Each of a rig's three screw drives has a front support, and this part lifts it to the height of the screw. The yearly need is 60.

Distances run outward from the support's upright face, and sideways from the screw's centre line.
- The screw axis lies 75 mm above the bed and 43 mm above the support's sole.
- The support's foot is 78 mm long and 86 mm wide, with 9 mm holes at 64, ±20 and 6.1 mm dowel holes at 42, ±30.
- The bed has M8 threads and 6.2 mm dowel holes at the same places.
- The bed ends at 88 mm and leaves a width of 110 mm.
- The carriage can run into the support and push it outward with an estimated 7 kN at the screw axis.
- Height must hold within 0.03 mm, so that the screw lines up with its guide.

The height follows from the axis: 75 - 43 = 32 mm. The length is what needs thought. A 7 kN blow at 75 mm tips the stack about its outer toe with 525 N m, and the two M8 screws at 64 mm resist it. If the block ended with the support's foot at 78 mm, their lever would be 14 mm and each screw would see 18.8 kN. At 83 mm the lever is 19 mm and the force falls to 13.8 kN. The toe still bears on the bed, 5 mm inside its edge.

It is a plain 83 x 86 x 32 mm block of 6061-T6, milled from 40 mm plate in two set-ups, with the 32 mm height held within 0.03 mm and top and sole parallel within 0.03 mm. The screws pass through 9 mm holes and clamp support and riser together. The two dowel holes are reamed to 6 mm, so the dowels are tight here and have their play in the support and bed.

The model, in build123d:

```python
"""Front riser."""

import math
from collections import namedtuple
from build123d import *

UNIT_W, RISER_H = 86, 32
HALF = UNIT_W / 2
FRONT_RISER_L = 83
LEAD_IN = 0.5
Metric = namedtuple("Metric", "pitch clear head key counterbore")
M = {3: Metric(0.5, 3.4, 5.5, 2.5, 6.5), 4: Metric(0.7, 4.5, 7, 3, 8), 5: Metric(0.8, 5.5, 8.5, 4, 10), 6: Metric(1, 6.6, 10, 5, 11), 8: Metric(1.25, 9, 13, 6, 14)}
COUNTERSINK_D = 13.4
DOWEL_D = 6
DRILL_POINT = 0.3
Holes = namedtuple("Holes", "kind size face points depth through sink", defaults=(True, 0))
WAYS = {"+X": (1, 0, 0), "-X": (-1, 0, 0), "+Y": (0, 1, 0), "-Y": (0, -1, 0), "+Z": (0, 0, 1), "-Z": (0, 0, -1)}


def pairs(*spots):
    return [(x, side * y) for x, y in spots for side in (-1, 1)]


def level(spots, z, x=0, y=0):
    return [(x + u, y + v, z) for u, v in spots]


SUPPORT_SCREWS, SUPPORT_DOWELS = pairs((64, 20)), pairs((42, 30))
FRONT_RISER_HOLES = [
    Holes("clear", 8, "-Z", level(SUPPORT_SCREWS, 0), RISER_H),
    Holes("ream", DOWEL_D, "-Z", level(SUPPORT_DOWELS, 0), RISER_H),
]


def oblong(x0, x1, y0, y1, r=0):
    return [(x0, y0, r), (x1, y0, r), (x1, y1, r), (x0, y1, r)]


def rounded(corners):
    """For each corner of an outline: where its arc starts and ends, and its radius, which is negative where the outline turns right."""
    for before, (x, y, *r), after in zip(corners[-1:] + corners[:-1], corners, corners[1:] + corners[:1]):
        a, b = math.atan2(y - before[1], x - before[0]), math.atan2(after[1] - y, after[0] - x)
        turn, r = math.remainder(b - a, math.tau), r[0] if r else 0
        cut = r * math.tan(abs(turn) / 2)
        yield (x - cut * math.cos(a), y - cut * math.sin(a)), (x + cut * math.cos(b), y + cut * math.sin(b)), math.copysign(r, turn)


HANGING = (Align.CENTER, Align.CENTER, Align.MAX)


def sketch(corners, plane=Plane.XY):
    arcs = list(rounded(corners))
    with BuildSketch(plane) as drawn:
        with BuildLine():
            for (start, end, r), (following, _, _) in zip(arcs, arcs[1:] + arcs[:1]):
                if r:
                    RadiusArc(start, end, -r)
                if math.dist(end, following) > 1e-6:
                    Line(end, following)
        make_face()
    return drawn.sketch


def drill(patterns):
    for kind, size, face, points, depth, through, sink in patterns:
        with Locations(*[Plane(point, z_dir=WAYS[face]).location for point in points]):
            if kind == "countersink":
                CounterSinkHole(M[size].clear / 2, COUNTERSINK_D / 2, depth, 90)
            elif sink:
                CounterBoreHole(M[size].clear / 2, M[size].counterbore / 2, sink, depth)
            else:
                Hole((M[size].clear if kind == "clear" else size) / 2, depth)
            if kind == "bore":
                Cone(size / 2, size / 2 + LEAD_IN, LEAD_IN, align=HANGING, mode=Mode.SUBTRACT)
            if kind in ("drill", "tap", "ream") and not through:
                d, deep = (size, depth) if kind == "drill" else pilot_hole(kind, size, depth)
                Hole(d / 2, deep)
                with Locations((0, 0, -deep)):
                    Cone(0, d / 2, DRILL_POINT * d, align=HANGING, mode=Mode.SUBTRACT)


def pilot_hole(kind, size, depth):
    """Diameter and depth of the drilled hole under a blind thread or dowel seat."""
    return (round(size - M[size].pitch + 0.01, 1), depth + 3 * M[size].pitch) if kind == "tap" else (size - 0.2, depth + 2)


length = FRONT_RISER_L
holes = FRONT_RISER_HOLES

with BuildPart() as block:
    extrude(sketch(oblong(0, length, -HALF, HALF)), RISER_H)
    drill(holes)

result = block.part
```
